The lowest platform of a research rover: it carries small electronics, a shelf tower and up to 490 N of payload. Users want to see cables and lamps through it. Dry use, 0 to 40 °C, 300 a year.

Datum is the deck's centre, x along the rover.

- It lies on a flat aluminium carrier, 280 × 194 mm, with M5 threads at (±100, ±70) for the deck and at x 0 and 70, y ±35 for payloads.
- Four bolt heads stand up from the carrier at (±125, ±80.5), on washers 12 mm across.
- M4 tower studs pass at x −162, −30 and 122, y ±110.
- Leads from a connector 23 mm across, which sits below, come up at (−110, 38).
- The tracks below reach y ±135.

It has to be clear, and the metal carrier below already takes the payload's bending. So 5 mm acrylic is stiff enough, and the laser cuts it cleanly without tooling.

The plate is 384 × 280 mm. Its width covers the tracks by 5 mm a side, and the tower's studs stand 30 mm in from the long edges.

Payload screws pass through 6.5 mm holes into the carrier's threads, so there the acrylic is only pressed and never hung from. Those holes and the 5 mm ones for the M4 studs are wider than their screws. Acrylic moves more with warmth than aluminium, and a screw that touched a hole's edge could start a crack.

Four 14 mm holes let the bolt heads and their washers stand through, so the deck lies flat on the carrier. A 32 mm hole passes the leads and keeps the connector below within reach.

The part in build123d (millimetres):

```python
"""Deck."""

from build123d import *

FRAME_AT = 73
FRAME_THICK = 15
FRAME_MID = FRAME_AT + FRAME_THICK / 2
POST_X = (-125, 125)
PAYLOAD_SOCKET_XY = (-110, 38)
SHEET = 5
DECK_SIZE = (384, 280)
DECK_SCREWS, TIE_DOWNS = [(x, y) for x in (-100, 100) for y in (-70, 70)], [(x, y) for x in (0, 70) for y in (-35, 35)]  # M5
TOWER_X, LAPTOP_POST_X, TOWER_Y = (-162, -30), 122, 110
TOWER = [(x, s * TOWER_Y) for x in TOWER_X for s in (-1, 1)]
LAPTOP_POSTS = [(LAPTOP_POST_X, s * TOWER_Y) for s in (-1, 1)]
CABLE_HOLE = 32
CUT = Mode.SUBTRACT


def level(z):
    return Plane.XY.offset(z)


def oblong(size, radius, z=0, at=(0, 0)):
    with BuildSketch(level(z)) as sketch:
        with Locations(at):
            RectangleRounded(*size, radius)
    return sketch.sketch


def discs(d, places, z=0):
    with BuildSketch(level(z)) as sketch:
        with Locations(*places):
            Circle(d / 2)
    return sketch.sketch


def middle(span):
    return sum(span) / 2


def width(span):
    return span[1] - span[0]


POSTS = [(x, s * FRAME_MID) for s in (-1, 1) for x in POST_X]
DECK_X = (-DECK_SIZE[0] / 2, DECK_SIZE[0] / 2)
SHELF_HOLE, DECK_HOLE, BOLT_ROOM = 5, 6.5, 14
span = DECK_X
wide = DECK_SIZE[1]
holes = [(SHELF_HOLE, TOWER + LAPTOP_POSTS), (DECK_HOLE, DECK_SCREWS + TIE_DOWNS), (BOLT_ROOM, POSTS), (CABLE_HOLE, [PAYLOAD_SOCKET_XY])]

with BuildPart() as part:
    extrude(oblong((width(span), wide), 2, at=(middle(span), 0)), SHEET)
    for d, places in holes:
        extrude(discs(d, places), SHEET, mode=CUT)

result = part.part
```
